This part closes a greased gearbox and lies flat against the 5 mm mounting plate of a barrier gate. It supports three shafts, with up to 3.2 kN on the largest bearing.

Depths run from the housing's joint face, on which a 0.5 mm gasket lies. That face measures 184 x 91.5 mm, with 7 mm corner radii, and is centred on (46.25, 0); the cover follows its outline. The bearings measure 19 x 6 mm at (16.5, 17.3), 32 x 9 at (44.9, -2) and 47 x 9 at (92.5, 0), with outer faces 15, 16.5 and 14 deep. The last shaft, 30 mm thick, passes out through a 40 x 4 seal, 14.5 to 18.5 deep.

Six M6 x 55 gate screws at x = -21.5, 54.5 and 130.5, y = ±38, must engage at least 10 mm of housing thread that starts 18 mm beyond the joint. Four M6 screws at x = -5.5 and 119.5, y = ±38, join it to the housing, and two 4 mm dowels at (-41, 19) and (133.5, -19) locate it. 10,000 are needed a year.

The gate's screws set the depth: 55 - 5 - 18 - 10 leaves 22 mm at most. I make the outer face 20 mm deep, which gives 12 mm of thread.

It is die-cast in A380, since the ribs and bosses then cost no milling. The floor is 3.5 mm thick, and 3 mm ribs tie the end bearings' bosses to the walls and screw columns. Wider bridges join neighbouring bosses.

Every bearing and seal seat opens toward the joint, so one set-up bores them all in true relation to the dowel holes. These are 4.03 mm, which lets the cover slide over the dowels. Behind the seal stands a 1.5 mm lip with a 32.5 mm opening.

The joining screws' heads must not touch the gate's plate. Their counterbores are 8.5 mm deep, for a 6 mm head on a 1.6 mm spring washer.

The model, in CadQuery:

```python
"""Cover."""

import math
import cadquery as cq

CASE_W, CASE_R, OUTPUT_X = 91.5, 7, 92.5
CASE_L = OUTPUT_X + CASE_W
COVER_Z = -20
COVER_DRAFT = 1.5
EDGE_R = 1
GASKET_T = 0.5
WALL_DRAFT, CORE_DRAFT, POCKET_DRAFT = 1.5, 2, 4
WALL, RIB_T, CAST_R, ROOM_R, ROOT_R, STOCK = 4, 3, 1.5, 2, 0.8, 0.5
FLOOR_Z = -16.5
CREST_Z = -10.5
BRIDGE_W, BRIDGE_CORE_D = 14, 3  # between neighbouring bearing bosses
COLUMN_R, COUNTERBORE_BOSS_R, DOWEL_BOSS_R, BOSS_WALL = 6, 9, 4, 3
HOLE_PITCH, MOUNT_D, OPENING_D = 76, 7, 32.5
ROW_Y = (-HOLE_PITCH / 2, HOLE_PITCH / 2)
MOUNTS = [(OUTPUT_X + k * HOLE_PITCH / 2, y) for k in (-3, -1, 1) for y in ROW_Y]
BLIND_MOUNTS, PAD_MOUNTS = MOUNTS[:2], MOUNTS[2:]
COVER_SCREW_X = (-5.5, 119.5)
COVER_SCREWS = [(x, y) for x in COVER_SCREW_X for y in ROW_Y]
COUNTERBORE_D, COUNTERBORE_Z, M6_CLEAR = 11.5, -11.5, 6.6
DOWEL_D = 4
DOWEL_L = 22
DOWEL_DEPTH = 9.5
DOWEL_X = 41
DOWEL_Y = 19
DOWEL_HOLE_Z = (DOWEL_DEPTH - DOWEL_L - 1, DOWEL_DEPTH + 1)
DOWEL_PLAY = 0.03
DOWELS = [(-DOWEL_X, DOWEL_Y), (OUTPUT_X + DOWEL_X, -DOWEL_Y)]
RIB_ENDS = PAD_MOUNTS[:2] + COVER_SCREWS[2:]
LEAD_IN = 0.4
MODULES, PINION_TEETH, WHEEL_TEETH = (0.9, 0.8, 1.25), (7, 13, 15), (39, 70, 60)
HELIX = (30, -15, 10)
CENTRES = [m / math.cos(math.radians(b)) * (p + w) / 2 for m, b, p, w in zip(MODULES, HELIX, PINION_TEETH, WHEEL_TEETH)]
SECOND_Y = -2
SECOND_AT = (OUTPUT_X - math.sqrt(CENTRES[2] ** 2 - SECOND_Y**2), SECOND_Y)
OUTPUT_AT = (OUTPUT_X, 0)
SECOND_R = math.hypot(*SECOND_AT)
FIRST_BEARS = math.asin(SECOND_Y / SECOND_R) + math.acos((CENTRES[0] ** 2 + SECOND_R**2 - CENTRES[1] ** 2) / (2 * CENTRES[0] * SECOND_R))
FIRST_AT = (CENTRES[0] * math.cos(FIRST_BEARS), CENTRES[0] * math.sin(FIRST_BEARS))
B607 = (7, 19, 6)
B6002 = (15, 32, 9)
B6906 = (30, 47, 9)
FIRST_BEARING_Z = (-15, 25.5)
SECOND_BEARING_Z = (-16.5, 24.1)
OUTPUT_BEARING_Z = (-14, 29.5)
STAND_OUT, RELIEF, RELIEF_D = 0.5, 0.4, (15, 26)  # the bearings stand out of their bosses, and the floors clear their inner rings
SEAT_FIT = 0.01
GEAR_SHAFTS = [(FIRST_AT, B607, FIRST_BEARING_Z), (SECOND_AT, B6002, SECOND_BEARING_Z), (OUTPUT_AT, B6906, OUTPUT_BEARING_Z)]
COVER_SEATS = [(at, outside + SEAT_FIT, z + width - STAND_OUT, z) for at, (_, outside, width), (z, _) in GEAR_SHAFTS]
LAND_D = 29.95
OUTPUT_SEAL, OUTPUT_SEAL_Z = (LAND_D, 40, 4), (-18.5, 40)
COVER_SEAL_SEAT = (OUTPUT_AT, OUTPUT_SEAL[1], COVER_SEATS[2][3], OUTPUT_SEAL_Z[0])


def turned(outline):
    """A solid of revolution about Z, from its corners (radius, height)."""
    return cq.Workplane("XZ").polyline(outline).close().revolve(360, (0, 0, 0), (0, 1, 0))


def cone(d, start, end, draft=CORE_DRAFT):
    """A cast boss or core pin: d across at start, narrowing by its draft toward end."""
    return turned([(0, start), (d / 2, start), (d / 2 - abs(end - start) * math.tan(math.radians(draft)), end), (0, end)])


def bore(d, mouth, floor, lead_in=LEAD_IN):
    """A flat-bottomed hole from the height mouth to the height floor, with a chamfer at its mouth."""
    way = math.copysign(1, floor - mouth)
    rim = [(d / 2 + lead_in, mouth), (d / 2, mouth + way * lead_in)] if lead_in else [(d / 2, mouth)]
    return turned([(0, mouth), *rim, (d / 2, floor), (0, floor)])


def drill(part, tool, places):
    return part.cut(cq.Workplane("XY").pushPoints(places).eachpoint(lambda at: tool.val().moved(at)))


def drafted(outline, start, end, draft):
    """A cast block from the height start to the height end, narrowing by its draft from an outline drawn at z = 0."""
    narrowed = outline.offset2D(-abs(end - start) * math.tan(math.radians(draft)), "intersection")[0]
    return cq.Solid.makeLoft([outline.moved(cq.Location((0, 0, start))), narrowed.moved(cq.Location((0, 0, end)))], True)


def room_outline():
    """The inside of the case at the joint, round the columns of its screws and dowels."""
    # columns that stand close together are joined by a web, which takes in the last two mounts
    x0, x1 = COVER_SCREWS[2][0], OUTPUT_X + CASE_W / 2
    outline = (
        cq.Sketch()
        .push([(OUTPUT_X / 2, 0)])
        .rect(CASE_L - 2 * WALL, CASE_W - 2 * WALL)
        .push([(x, y + math.copysign(WALL, y)) for x, y in MOUNTS[:4] + COVER_SCREWS])
        .slot(2 * WALL, 2 * COLUMN_R, 90, mode="s")
        .push(DOWELS)
        .circle(DOWEL_BOSS_R, mode="s")
        .push([((x0 + x1) / 2, y) for y in ROW_Y])
        .rect(x1 - x0, 2 * COLUMN_R, mode="s")
        .reset()
        .clean()
    )
    room = outline.faces().val()
    return room.fillet2D(ROOM_R, corners(room)).clean().outerWire()


def corners(face):
    """The vertices of a face at which its outline has a kink."""
    edges = face.Edges()

    def ways(v):
        return [e.tangentAt(end) for e in edges for end in (0, 1) if (e.positionAt(end) - v.Center()).Length < 1e-5]

    return [v for v in face.Vertices() if ways(v)[0].cross(ways(v)[1]).Length > 0.01]


def rounded(face, r):
    """The outline of a pocket, with its corners rounded by an offset inward and back."""
    outline = face.outerWire().offset2D(-r)[0].offset2D(r)[0]
    return cq.Face.makeFromWires(outline).clean().outerWire()


def slot(start, end, width):
    """A flat slot whose round ends are centred on two places."""
    start, end = cq.Vector(*start), cq.Vector(*end)
    run = end - start
    plane = cq.Plane((start + end) * 0.5, run, cq.Vector(0, 0, 1))
    return cq.Face.makeFromWires(cq.Workplane(plane).slot2D(run.Length + width, width).val())


def rib(start, end, root, top, thickness):
    """A cast rib between two places, from the height root to its crest at top."""
    run = cq.Vector(*end) - cq.Vector(*start)
    spread, half = abs(top - root) * math.tan(math.radians(CORE_DRAFT)), thickness / 2
    return (
        cq.Workplane(cq.Plane(cq.Vector(*start), cq.Vector(0, 0, 1).cross(run), run))
        .polyline([(-half - spread, root), (half + spread, root), (half, top), (-half, top)])
        .close()
        .extrude(run.Length)
    )


def boss(d, root, top):
    """A cast boss, d across at its top."""
    return cone(d + 2 * abs(top - root) * math.tan(math.radians(CORE_DRAFT)), root, top)


def cover_skin():
    """The outside of the cover as cast, with the counterbores of its screws."""
    outline = cq.Sketch().push([(OUTPUT_X / 2, 0)]).rect(CASE_L, CASE_W).reset().vertices().fillet(CASE_R).reset()
    block = drafted(outline.faces().val().outerWire(), STOCK - GASKET_T, COVER_Z, COVER_DRAFT)
    skin = cq.Workplane(obj=block).faces("<Z").edges().fillet(EDGE_R / 2)
    return drill(skin, cone(COUNTERBORE_D, COVER_Z, COUNTERBORE_Z), COVER_SCREWS)


def cover_casting():
    top = STOCK - GASKET_T
    ribs = [(OUTPUT_AT, p, RIB_T) for p in RIB_ENDS] + [(FIRST_AT, p, RIB_T) for p in ((FIRST_AT[0], -CASE_W / 2), (FIRST_AT[0], CASE_W / 2), (-CASE_W / 2, 0))]
    bridges = [(FIRST_AT, SECOND_AT, BRIDGE_W), (SECOND_AT, OUTPUT_AT, BRIDGE_W)]
    core = cq.Workplane(obj=drafted(room_outline(), top, CREST_Z, CORE_DRAFT))
    # bosses for the bearings and the counterbores
    for at, d, mouth, _ in COVER_SEATS:
        core = drill(core, boss(d + 2 * BOSS_WALL, COVER_Z, mouth), [at])
    core = drill(core, boss(2 * COUNTERBORE_BOSS_R, COVER_Z, COUNTERBORE_Z + BOSS_WALL), COVER_SCREWS)
    for mount, screw in zip(BLIND_MOUNTS, COVER_SCREWS):
        core = core.cut(rib(mount, screw, COVER_Z, COUNTERBORE_Z + BOSS_WALL, 2 * WALL))
    # pockets between the ribs that tie the bosses to the walls
    pockets = core.faces("<Z").val().moved(cq.Location((0, 0, -CREST_Z)))
    for start, end, width in ribs + bridges:
        pockets = pockets.cut(slot(start, end, width))
    for pocket in pockets.clean().Faces():
        core = core.union(drafted(rounded(pocket, CAST_R), CREST_Z, FLOOR_Z, POCKET_DRAFT))
    core = core.faces("<Z").edges().fillet(ROOT_R)

    casting = cover_skin().cut(core)
    for at, d, mouth, floor in COVER_SEATS:
        casting = drill(casting, cone(d - STOCK, mouth, floor + STOCK), [at])
    for (start, (_, first, _), _), (end, (_, second, _), _) in zip(GEAR_SHAFTS, GEAR_SHAFTS[1:]):
        run = cq.Vector(*end) - cq.Vector(*start)
        middle = cq.Vector(*start) + run * 0.5 + run.normalized() * ((first - second) / 4)
        casting = drill(casting, cone(BRIDGE_CORE_D, CREST_Z + BOSS_WALL, FLOOR_Z), [(middle.x, middle.y)])
    casting = drill(casting, cone(OUTPUT_SEAL[1] - STOCK, OUTPUT_BEARING_Z[0] + 1, OUTPUT_SEAL_Z[0] + STOCK), [OUTPUT_AT])
    casting = drill(casting, cone(OPENING_D - STOCK, FLOOR_Z, COVER_Z), [OUTPUT_AT])
    casting = drill(casting, cone(MOUNT_D - STOCK, top, COVER_Z, WALL_DRAFT), MOUNTS)
    return drill(casting, cone(M6_CLEAR - STOCK, top, COUNTERBORE_Z), COVER_SCREWS)


cover = cover_casting().cut(
    cq.Workplane("XY", origin=(OUTPUT_X / 2, 0, -GASKET_T)).box(2 * CASE_L, 2 * CASE_W, STOCK, centered=(True, True, False))
)
# bearing and seal seats
for at, d, mouth, floor in [*COVER_SEATS, COVER_SEAL_SEAT]:
    cover = drill(cover, bore(d, mouth, floor), [at])
for (at, _, _, floor), d in zip(COVER_SEATS, RELIEF_D):
    cover = drill(cover, bore(d, floor, floor - RELIEF, 0), [at])
cover = drill(cover, bore(OPENING_D, FLOOR_Z, COVER_Z, 0), [OUTPUT_AT])
cover = drill(cover, bore(MOUNT_D, 0, COVER_Z, 0), MOUNTS)
cover = drill(cover, bore(M6_CLEAR, 0, COUNTERBORE_Z, 0), COVER_SCREWS)
cover = drill(cover, bore(DOWEL_D + DOWEL_PLAY, -GASKET_T, DOWEL_HOLE_Z[0]), DOWELS)

result = cover
```
